A cooker's lid turns on two separate pins, one each side, a million a year, put in from outside after the lid is in place. Measured outward from the middle of the hinge, the base's strut has an 8 mm hole and stands from 26.5 to 31.3 mm, its faces leaning 1.2°. The lid's strut ends at 24.8 mm and has a blind seat 8.2 mm wide with its floor at 20.8; another pin on the same axis ends at 21.2. Each pin must stay put without play that can be felt, resist steam and washing-up water, and carry about 200 N when the open lid is pushed against its stop.

The pin needs a head outside, a running surface and something to hold it inside. I head it in one blow from 304 stainless wire and roll a groove for a standard 7 mm E-clip, so there is no turning, and assembly is a push and a click.

The shank is 7.9 mm thick. It reaches in to 21.5 mm, which leaves 0.3 mm to the neighbouring pin and 0.7 mm to the seat's floor. Only about 2.7 mm of full diameter bears in the lid's strut, so thickness matters: 200 / (7.9 × 2.7) = 9 MPa on the seat.

The head, 11 mm across and 2.4 mm thick, begins at 31.5 mm. The groove, 0.95 mm wide, starts at 25.3 mm, in the gap between the two struts. Head and clip thus hold the base's strut between them with about 0.2 mm of end play. A 0.6 mm rounding on the tip helps it find the seat.

The model, in FreeCAD:

```python
"""Lid pivot."""

import FreeCAD as App
import Part
from FreeCAD import Vector

PLAY = 0.1
PIVOT_D = 8
PIVOT_SEAT = 31.5
PIVOT_TIP = 21.5
E_CLIP_X = 25.3
E_CLIP_D = 7
E_GROOVE_W = 0.95


def washer(bore, outside, thick):
    return Part.makeCylinder(outside / 2, thick).cut(Part.makeCylinder(bore / 2, thick))


grooved = True

run, head, top = (PIVOT_D - PLAY) / 2, PIVOT_D / 2 + 1.5, PIVOT_SEAT + 2.4

pin = Part.makeCylinder(run, PIVOT_SEAT - PIVOT_TIP, Vector(0, 0, PIVOT_TIP))
pin = pin.makeFillet(0.6, [min(pin.Edges, key=lambda e: e.CenterOfMass.z)])

cap = Part.makeCylinder(head, top - PIVOT_SEAT, Vector(0, 0, PIVOT_SEAT))
cap = cap.makeFillet(1, [max(cap.Edges, key=lambda e: e.CenterOfMass.z)])

result = pin.fuse(cap)
if grooved:
    result = result.cut(washer(E_CLIP_D, 2 * head, E_GROOVE_W).translated(Vector(0, 0, E_CLIP_X)))
result = result.removeSplitter()
Part.show(result)
```
